This piece joins load, magnets and bearings in a hollow servo: 15 N m, 1,000 rpm, 10 kg at z99, indoors, 1,000 a year. Datum: host face z0; sizes in mm.

Load face z49: six M6 at r32.5 from 0°, entering 6; recess 54 (+0.01/+0.03), 5 deep; 50 passage throughout. Bearing inner rings, 55 bore and 60.3 outside, fill z17–41.5 with their spacer. A nut, M54 × 0.75 at z10.3–14.2, clamps them upward with 3 kN; its 55.01 pilot is above z14.2. Below it the shaft passes a 51.8 encoder ring and a 52.4 board hole, and must end above z2.

Fixed parts: bearing tube r36–41 to z41.5; core r50 to z43.35; winding r42–50 to z46.4. Steel ring: bore 105, outside 109, top z48. It carries 42 magnets, 5.4 wide, r50.5–52.5, top z43.5, first at 0°; they need even spacing.

Load face and shaft are one piece, so nothing between the recess and the bearings can shift. It is 6061-T6, turned with journal, ring spigot and bore in one chucking; the output face is then turned true to the journal.

The journal is 54.99 mm and slides into the bearings, with a 2.5 mm wall round the passage. The weakest ring under the nut's pull is the thread relief: 3,000 N / 226 mm² = 13 MPa.

The hub is 7 mm thick and clears the tube by 0.5 mm. Its M6 threads are 6 mm deep, and their core holes run through. Outside the hub the plate thins to 2 mm, which clears the winding by 0.6 mm.

A skirt outside 51 mm radius centres the steel ring. Its end has 42 pockets, 5.5 mm wide and 1 mm deep, that space the magnets and take their drive: 15 / 0.0515 / 42 = 7 N each.

The model, in FreeCAD:

```python
"""Rotor cap. Output face, hub and hollow shaft in one piece."""

import FreeCAD as App
import Part
from FreeCAD import Vector
import math

BODY_R = 109 / 2
BORE_R = 50 / 2
HEIGHT = 49
RIM_H = 1
EDGE = 0.4
LEAD_IN = 0.3
SEAM_EDGE = 0.15
RIM_Z = HEIGHT - RIM_H
BOLTS = 6
M6, M6_CORE, M6_MOUTH = 6, 5, 6.2
OUTPUT_R, OUTPUT_DEPTH = 65 / 2, 6
RECESS_R, RECESS_DEPTH, RECESS_EDGE = 54.02 / 2, 5, 1
CORE_R = 100 / 2
CORE_Z = 18.5
POLES = 42
AIR_GAP, MAGNET_T, MAGNET_W = 0.5, 2, 5.4  # at this width cogging is least, about 1% of the rated torque
MAGNET_R, MAGNET_L = CORE_R + AIR_GAP, 25
MAGNET_TOP = CORE_Z + MAGNET_L
RING_BORE_R = MAGNET_R + MAGNET_T
BOND = 0.03  # glue line, off the radius of each bonded spigot
CAP_Z = HEIGHT - 2
HUB_R, HUB_Z = 37.5, HEIGHT - 7
SKIRT_R, COMB_H, COMB_GAP = 51, 1, MAGNET_W + 0.1
BEARING_W = 9
FRONT_Z = 32.5
TUBE_TOP = FRONT_Z + BEARING_W
SHOULDER_R = 29.3
JOURNAL_R = 54.99 / 2
THREAD_R = 54 / 2
THREAD_Z = (11, 13.6)
RELIEF_R, RELIEF_W = 52.8 / 2, 1.6
NECK_R, SHAFT_END = 51.6 / 2, 2.4


def chamfered(corners):
    """A half section from corners (r, z) or (r, z, chamfer)."""
    points = []
    for k, (r, z, *edge) in enumerate(corners):
        if not edge:
            points.append(Vector(r, 0, z))
            continue
        for other in corners[k - 1], corners[(k + 1) % len(corners)]:
            share = edge[0] / math.hypot(other[0] - r, other[1] - z)
            points.append(Vector(r + (other[0] - r) * share, 0, z + (other[1] - z) * share))
    return points


def half_section(corners):
    points = chamfered(corners)
    return Part.Face(Part.makePolygon(points + points[:1]))


def polar(shape, count):
    return [shape.rotated(Vector(0, 0, 0), Vector(0, 0, 1), 360 * k / count) for k in range(count)]


spigot, relief_top = RING_BORE_R - BOND, THREAD_Z[1] + RELIEF_W
section = half_section([
    (BORE_R, SHAFT_END, 0.2), (NECK_R, SHAFT_END, LEAD_IN), (NECK_R, THREAD_Z[0]), (THREAD_R, THREAD_Z[0], EDGE), (THREAD_R, THREAD_Z[1]),
    (RELIEF_R, THREAD_Z[1]), (RELIEF_R, relief_top), (JOURNAL_R, relief_top, LEAD_IN), (JOURNAL_R, TUBE_TOP), (SHOULDER_R, TUBE_TOP), (SHOULDER_R, HUB_Z),
    (HUB_R, HUB_Z), (HUB_R, CAP_Z), (SKIRT_R, CAP_Z), (SKIRT_R, MAGNET_TOP - COMB_H), (spigot, MAGNET_TOP - COMB_H, LEAD_IN), (spigot, RIM_Z),
    (BODY_R, RIM_Z, SEAM_EDGE), (BODY_R, HEIGHT, EDGE), (RECESS_R, HEIGHT, RECESS_EDGE),
    (RECESS_R, HEIGHT - RECESS_DEPTH), (BORE_R, HEIGHT - RECESS_DEPTH, 0.2)])
cap = section.revolve(Vector(0, 0, 0), Vector(0, 0, 1), 360)

# comb that spaces and drives the magnets
gap = Part.makeBox(3, COMB_GAP, COMB_H, Vector(RING_BORE_R - 0.5 - 3 / 2, -COMB_GAP / 2, MAGNET_TOP - COMB_H))
cap = cap.cut(polar(gap, POLES))

mouth_h = (M6_MOUTH - M6) / 2
bolt_hole = Part.makeCylinder(M6 / 2, OUTPUT_DEPTH, Vector(OUTPUT_R, 0, HEIGHT - OUTPUT_DEPTH)).multiFuse([
    Part.makeCone(M6 / 2, M6_MOUTH / 2, mouth_h, Vector(OUTPUT_R, 0, HEIGHT - mouth_h)),
    Part.makeCylinder(M6_CORE / 2, HEIGHT - HUB_Z, Vector(OUTPUT_R, 0, HUB_Z))])
cap = cap.cut(polar(bolt_hole, BOLTS))

result = cap
Part.show(result)
```
